Job: carry the fuses, current sensor, backup battery, airspeed sensor and two bus bars in a drone's nose. All are wired on the bench, then lowered in as one unit.

Positions are X from the centreline and Y aft from the nose, in mm.
- Supports: four M4 pillars at (±32, 170) and (±95, 250).
- M4 screws enter from above at (0, 105), (0, 179), (±58, 108), (±58, 176), (-90, 116), (-90, 168), (90, 124), (90, 160), (18, 249), (-18, 183), (0, 203) and (0, 229).
- Bus-bar studs at (±28, 203) and (±28, 229) have heads 8.5 across, live at 51.8 V. On the bench, a 4 mm hexagon key must hold them from below.
- Room: leads pass at Y 84, the shell is about 118 from the centre at Y 97, and the battery cradle begins at Y 261.
- Load: 0.6 kg at 3 g, with engine vibration.
- Nobody can reach under the tray once it is in.
- 100 a year.

Live studs stand over this tray, so it should not conduct. Plywood 3 mm thick insulates, carries 18 N (0.6 kg at 3 g) on four pillars easily, and weighs about 70 g. It is laser-cut, then varnished.

The sheet is 210 x 160 with 4 mm corners, from Y 97 to 257. That leaves room for the leads ahead and the cradle behind.

No hand reaches the underside after fitting, so each of the 14 equipment screws needs a captive nut. The holes are 5.5 mm, for pronged nuts pressed in from below on the bench. The pillars get plain 4.5 mm clearance holes.

Under each stud is a 6.5 mm hole. The 4 mm key passes while a nut is tightened above, but a finger does not, and the 8.5 mm head cannot fall through.

CAD program (FreeCAD, mm):

```python
"""Power tray. A key holds each stud of the bus bars through a hole that no finger enters."""

import FreeCAD as App
import Part
from FreeCAD import Vector

PLY = 3
SIDES = (1, -1)  # left and right, or upper and lower
CLEAR = {2: 2.4, 3: 3.4, 4: 4.5, 5: 5.5, 6: 6.6}  # clearance holes, ISO 273 medium
FLOOR_Z = 365
RAIL_Z = 526
TRAY_Z = RAIL_Z + PLY
POWER_TRAY = (97, 257)
POWER_HALF, STANDOFF, STANDOFFS_AT = 105, 60, ((32, 170), (95, 250))
POWER_Z = FLOOR_Z + STANDOFF + PLY
T_NUT_HOLE = 5.5
BAR_PITCH = 26
BAR_STUD = 28
BUS_Y = 216
BUS_BASE = (116, 50, 8)
BUS_WALL = 2
BAR_Y = [BUS_Y - s * BAR_PITCH / 2 for s in SIDES]
UNITS = {  # size, and where it stands
    "radio": ((40, 60, 18), (-48, 1160, TRAY_Z)), "receiver": ((24, 44, 12), (-86, 1160, TRAY_Z)),
    "controller": ((62, 62, 20), (0, 1348, TRAY_Z)), "ignition": ((42, 62, 20), (-62, 1348, TRAY_Z)),
    "regulator": ((46, 62, 18), (62, 1348, TRAY_Z)), "pump": ((40, 62, 36), (0, 1351, FLOOR_Z)),
    "header": ((46, 62, 66), (-58, 1351, FLOOR_Z)), "backup": ((40, 62, 38), (0, 142, POWER_Z)),
    "left fuse": ((26, 56, 24), (58, 142, POWER_Z)), "right fuse": ((26, 56, 24), (-58, 142, POWER_Z)),
    "monitor": ((24, 40, 22), (-90, 142, POWER_Z)), "airspeed": ((22, 24, 12), (90, 142, POWER_Z))}
EAR = 6


def mirrored(points):
    return [(s * x, y) for x, y in points for s in SIDES]


def plate(x0, x1, y0, y1, thickness, radius):
    """A flat piece about its middle plane."""
    box = Part.makeBox(x1 - x0, y1 - y0, thickness, Vector(x0, y0, -thickness / 2))
    corners = [e for e in box.Edges if e.BoundBox.ZLength > thickness / 2]
    return box.makeFillet(radius, corners)


def circles(diameter, points):
    return [Part.makeCylinder(diameter / 2, 2 * PLY, Vector(x, y, -PLY)) for x, y in points]


def unit_screws(z):
    """The screws of the boxed units that stand on one level."""
    return [(x, y + s * (size[1] / 2 + EAR)) for size, (x, y, level) in UNITS.values() if level == z for s in SIDES]


STANDOFFS = mirrored(STANDOFFS_AT)
BAR_STUDS, BAR_SCREWS = mirrored([(BAR_STUD, y) for y in BAR_Y]), [(0, y) for y in BAR_Y]
BUS_EARS = [(s * 18, BUS_Y + s * (BUS_BASE[1] / 2 + BUS_WALL + EAR)) for s in SIDES]


def tray(span, *holes, half):
    sheet = plate(-half, half, *span, PLY, 4)
    cutters = circles(CLEAR[4], STANDOFFS)
    for diameter, points in holes:
        cutters += circles(diameter, points)
    return sheet.cut(cutters)


result = tray(POWER_TRAY, (T_NUT_HOLE, unit_screws(POWER_Z) + BUS_EARS + BAR_SCREWS), (6.5, BAR_STUDS), half=POWER_HALF)
Part.show(result)
```
